Two taper roller bearings 32012 (60 x 95 x 23) carry a robot's forearm on a fixed shaft. A nut clamps their inner rings, and something between those rings must decide how tightly the bearings run.

From the middle of the hub:
- the inner rings face each other at 50 mm to either side
- between the two outer rings the hub is bored 84 mm
- the roller cages reach a little way in behind the outer rings, and leave free what lies within 33 mm of the axis
- the shaft is 59.98 mm and comes last, pushed through both bearings from one side

Until the shaft comes, the part lies loose in a closed hub, where nobody can reach it. The shaft's 0.8 mm chamfer must still find it. The wanted preload is 0.03 mm, and castings and bearings vary by more than that. It stands still and sits in grease. 300 a year.

The length is the whole point, so it must be easy to change by hundredths. I turn a plain C45 tube, nominally 100 mm long, and grind both end faces. The fitter picks the length that gives 0.03 of preload. It needs no hardening, since nothing runs on it.

The bore is 60.2, an easy slide on the shaft. At both ends the outside is 66, which just passes inside the cages and leaves, between its chamfers, a ring 1.9 mm wide to press on the bearing.

A tube of 66 would drop 9 mm in the 84 bore, and the shaft would hit its end. So the middle 28 mm swell to 83.4. That belly lies in the hub's bore with 0.3 mm to spare all round, and the shaft's chamfer lifts it the rest of the way. It ends 36 mm from either face, well clear of the cages.

The part in CadQuery (millimetres):

```python
"""Elbow setting tube. It stands along z with one end face at z = 0, so the middle of the hub is at z = 50."""

import cadquery as cq

T32012_BORE = 60
ELBOW_RELIEF = 84
ELBOW_CUP = 50
RING_WALLS, BELLY, GUIDED = 6, 28, 0.6  # the tube's ends pass inside the cages, and it lies at most 0.3 off centre, which the shaft's chamfer lifts


def setting_tube(bore, cup, relief, edge=0.5):
    """A long setting ring, whose belly lies in the hub's bore and keeps it in line until the shaft is in."""
    end = bore + RING_WALLS
    belly = (
        cq.Workplane("XY", origin=(0, 0, cup - BELLY / 2))
        .circle((relief - GUIDED) / 2)
        .extrude(BELLY)
        .edges("%CIRCLE")
        .chamfer(edge)
    )
    return (
        cq.Workplane("XY")
        .circle(end / 2)
        .extrude(2 * cup)
        .union(belly)
        .cut(cq.Workplane("XY").circle((bore + 0.2) / 2).extrude(2 * cup))
        .faces("<Z or >Z")
        .edges()
        .chamfer(edge)
    )


result = setting_tube(T32012_BORE, ELBOW_CUP, ELBOW_RELIEF)
```
